The rotor of a 200-step motor has two toothed cores, 9 mm long, with a ring magnet (24 × 5.2 × 1 mm) between them. Design the sheet they are stacked from: 34 a motor, 3.4 million a year. Each core has 17 of them and, at the end away from the magnet, one separate end sheet with holes right through instead of pegs.

About the shaft axis:
- Stator bore 26 mm, with teeth 0.61 mm wide and 7.1° apart. The air gap is to be 0.07 mm.
- Shaft 5 mm h5, with a ridged band 5.04 mm over its crests, onto which each core is pressed.
- The two cores are identical, but one is turned over, and it must then stand exactly half a tooth round from the other. The press has no way of seeing the teeth.

Torque is 0.30 Nm. The flux changes quickly, and each core must hold together before it is pressed on.

Two hundred steps at four a tooth make 50 teeth. The finished sheet is 25.86 mm across, ground to h6 after assembly, which leaves the 0.07 mm gap. The program draws it as ground; the die must cut it 25.96 mm across, so that there is 0.05 mm a side to grind off. Round-bottomed gaps 0.95 mm wide leave teeth of 0.67 mm, about 0.42 of the pitch. They are 0.85 mm deep, twelve times the air gap, so little flux crosses there.

Half a tooth is 3.6°. Two 2 mm index holes, 9 mm from the axis, lie 1.8° off the middle of a gap. Turn the core over on the same two guide pins and its gaps move to the other side of the holes, 3.6° away. The press needs no sight of the teeth.

The 5 H7 bore slides along the shaft and grips only on the ridged band.

Stamping suits millions of sheets, and 0.5 mm M400-50A keeps eddy currents low. Four half-sheared pegs on an 8 mm radius lock each sheet to the next.

CAD program (FreeCAD, mm):

```python
"""Rotor sheet."""

import math
import FreeCAD as App
import Part
from FreeCAD import Vector

SHEET = 0.5
BORE = 26
DIMPLE_D, DIMPLE_H, DIMPLE_TIGHT = 1.6, 0.25, 0.02  # half-sheared pegs lock sheet to sheet
AIR_GAP = 0.07  # outlasts the play of hubs, seats and bearings together
ROTOR_D = BORE - 2 * AIR_GAP
ROTOR_TEETH = 50  # 4 steps a tooth: 200 steps a turn
ROTOR_GAP_W, ROTOR_GAP_DEEP = 0.95, 0.85  # leaves teeth of 0.42 pitch
CORE_BORE = 5  # H7: it slides over the h5 shaft and grips only on the knurl
CORE_DIMPLES, CORE_DIMPLE_R = 4, 8
INDEX_D, INDEX_R = 2, 9  # two holes for the guide pins of the rotor press
INDEX_ANGLE = 360 / ROTOR_TEETH / 4  # they lie a quarter tooth off the gaps, so the core that is turned over stands half a tooth round


def polar(radius, angle):
    return radius * math.cos(math.radians(angle)), radius * math.sin(math.radians(angle))


ROTOR_DIMPLES = [polar(CORE_DIMPLE_R, (k + 0.5) * 360 / CORE_DIMPLES) for k in range(CORE_DIMPLES)]
INDEX_SPOTS = [(0, side * INDEX_R) for side in (-1, 1)]
ROTOR_GAP_ANGLES = [90 + INDEX_ANGLE + k * 360 / ROTOR_TEETH for k in range(ROTOR_TEETH)]


def rotor_gap():
    """One round-bottomed gap on +x, open past the rim."""
    half = ROTOR_GAP_W / 2
    bottom = ROTOR_D / 2 - ROTOR_GAP_DEEP
    outside = ROTOR_D / 2 + ROTOR_GAP_DEEP
    low, high = Vector(bottom + half, -half, 0), Vector(bottom + half, half, 0)
    outline = Part.Wire([
        Part.makePolygon([high, Vector(outside, half, 0), Vector(outside, -half, 0), low]).Edges[0],
        Part.LineSegment(Vector(outside, half, 0), Vector(outside, -half, 0)).toShape(),
        Part.LineSegment(Vector(outside, -half, 0), low).toShape(),
        Part.Arc(low, Vector(bottom, 0, 0), high).toShape(),
    ])
    return Part.Face(outline).extrude(Vector(0, 0, SHEET))


def rotor_blank():
    gap = rotor_gap()
    cuts = [gap.rotated(Vector(0, 0, 0), Vector(0, 0, 1), angle) for angle in ROTOR_GAP_ANGLES]
    cuts.append(Part.makeCylinder(CORE_BORE / 2, SHEET))
    cuts += [Part.makeCylinder(INDEX_D / 2, SHEET, Vector(x, y, 0)) for x, y in INDEX_SPOTS]
    return Part.makeCylinder(ROTOR_D / 2, SHEET).cut(cuts)


dimples = ROTOR_DIMPLES
last = False

sheet = rotor_blank()
sheet = sheet.cut([Part.makeCylinder(DIMPLE_D / 2, SHEET if last else DIMPLE_H, Vector(x, y, 0)) for x, y in dimples])
if not last:
    sheet = sheet.fuse([Part.makeCylinder((DIMPLE_D + DIMPLE_TIGHT) / 2, DIMPLE_H, Vector(x, y, SHEET)) for x, y in dimples])

result = sheet.removeSplitter()
Part.show(result)
```
